Mains switch and wiring of a parts washer sit in this box, 20,000 a year, outside a 114 x 64 mm window in the tank's 1.2 mm wall. From the box's centre, the window's sill is 28 mm down and its top 36 mm up; the box seats on a gasket level with the wall's inner face, has M4 threads behind it at ±47 mm across and ±18 mm up, and should hang on the sill while it is being fixed. It takes a snap-in switch for a 19.2 x 22 mm cut-out that reaches 20 mm inward, with 15 mm terminals and room for their wires to turn behind it, an M4 earth stud, and a cord bush for a 12 mm hole with flats 10.8 mm apart; the cord may be pulled sideways with 100 N, and degreaser splashes about.

A drawn box has no seams for splashes to enter; only its gasket and fittings need sealing. I press it from 0.8 mm steel DC01, 76 x 40 mm with 10 mm corners. Its 46 mm depth holds the switch and the terminals, and leaves about 11 mm for the wires to turn. That is deep for such tight corners, so it takes several draws.

The flange is 110 mm long, inside the 114 mm window. Its lower edge steps out by the wall's 1.2 mm and hangs 6 mm below the sill, so the box hooks on. The flange's top is 8 mm below the window's, room enough to lift it over.

The cord leaves through one end, 28 mm above the seat. A 100 N pull there tips the box with 2.8 N m. The worst pull is up or down, over screws only 36 mm apart: 78 N, shared by two. The earth stud's hole is beside the switch, on a spot masked from the powder coat.

CAD program (build123d, mm):

```python
"""Switch box."""

from math import radians, tan
from build123d import *

TANK_T = 1.2
THIN = 0.8
THIN_R = 2.4
TAP_HOLE = 4.5
SWITCH_BOX_L, SWITCH_BOX_W, SWITCH_BOX_D, SWITCH_BOX_CORNER = 76, 40, 46, 10  # deep enough for the receptacles and a bend of their wires behind the switch
FLANGE_L, FLANGE_TOP, FLANGE_FOOT, FLANGE_SCREWS = 110, 28, 34, [(x, y) for x in (-47, 47) for y in (-18, 18)]
SWITCH_X = -20
SWITCH_CUT = (19.2, 22)
BUSH_HOLE = (12, 10.8)
CORD_Z = 28
EARTH_X = 4


def bent(t, *points, r=None):
    """The section of bent sheet about its middle line; the inside radius is t unless given."""
    with BuildSketch() as section:
        with BuildLine():
            FilletPolyline(*points, radius=(r or t) + t / 2)
        trace(line_width=t)
    return section.sketch


def pan(length, width, corner, depth, t, r, brim=None, brim_r=None, draft=0):
    """A drawn pan, open upward, with the outside of its floor on z = 0; brim is the outline of its flange."""
    with BuildPart() as shell:
        with BuildSketch():
            RectangleRounded(length, width, corner)
        extrude(amount=depth, taper=-draft)
        if brim:
            with BuildSketch(Plane.XY.offset(depth)):
                RectangleRounded(*brim)
            extrude(amount=-t)
        with BuildSketch(Plane.XY.offset(t)):
            RectangleRounded(length, width, corner)
            offset(amount=t * tan(radians(draft)) - t)
        extrude(amount=depth, taper=-draft, mode=Mode.SUBTRACT)
        level = lambda k: shell.faces().filter_by(Plane.XY).sort_by(Axis.Z)[k]
        fillet(level(1).edges(), r)
        fillet(level(0).edges(), r + t)
        if brim:
            fillet(level(2).inner_wires()[0].edges(), brim_r or r)
            fillet(level(3).inner_wires()[0].edges(), (brim_r or r) + t)
    return shell.part


def bush_hole():
    with BuildSketch() as hole:
        Circle(BUSH_HOLE[0] / 2)
        Rectangle(*BUSH_HOLE, mode=Mode.INTERSECT)
    return hole.sketch


def sill_lip(start, end):
    """The section of the switch box's flange: its lip hooks over the window's sill, outside the wall."""
    t, step = THIN, THIN / 2 - FLANGE_TOP
    return bent(t, (start, t / 2), (step + TANK_T, t / 2), (step, t / 2 + TANK_T), (end, t / 2 + TANK_T))


def switch_box_pressing():
    with BuildPart() as box:  # its flange lies on the gasket, z = 0
        with Locations(Pos(0, 0, SWITCH_BOX_D) * Rot(0, 180, 0)):
            add(pan(SWITCH_BOX_L, SWITCH_BOX_W, SWITCH_BOX_CORNER, SWITCH_BOX_D, THIN, THIN_R, (FLANGE_L, 2 * FLANGE_TOP, 4)))
        split(bisect_by=Plane.XZ.offset(FLANGE_TOP - 4), keep=Keep.BOTTOM)
        with BuildSketch(Plane.YZ):
            add(sill_lip(4 - FLANGE_TOP, -FLANGE_FOOT))
        extrude(amount=FLANGE_L / 2, both=True)
        fillet(box.edges().filter_by(Axis.Z).group_by(Axis.Y)[0], 4)
    return box.part


with BuildPart() as box:
    add(switch_box_pressing())
    with Locations(*FLANGE_SCREWS, (EARTH_X, 0)):
        Hole(TAP_HOLE / 2)
    with Locations((SWITCH_X, 0, SWITCH_BOX_D)):
        Box(*SWITCH_CUT, 4 * THIN, mode=Mode.SUBTRACT)
    with BuildSketch(Plane.YZ), Locations((0, CORD_Z)):
        add(bush_hole())
    extrude(amount=SWITCH_BOX_L, mode=Mode.SUBTRACT)

result = box.part
```
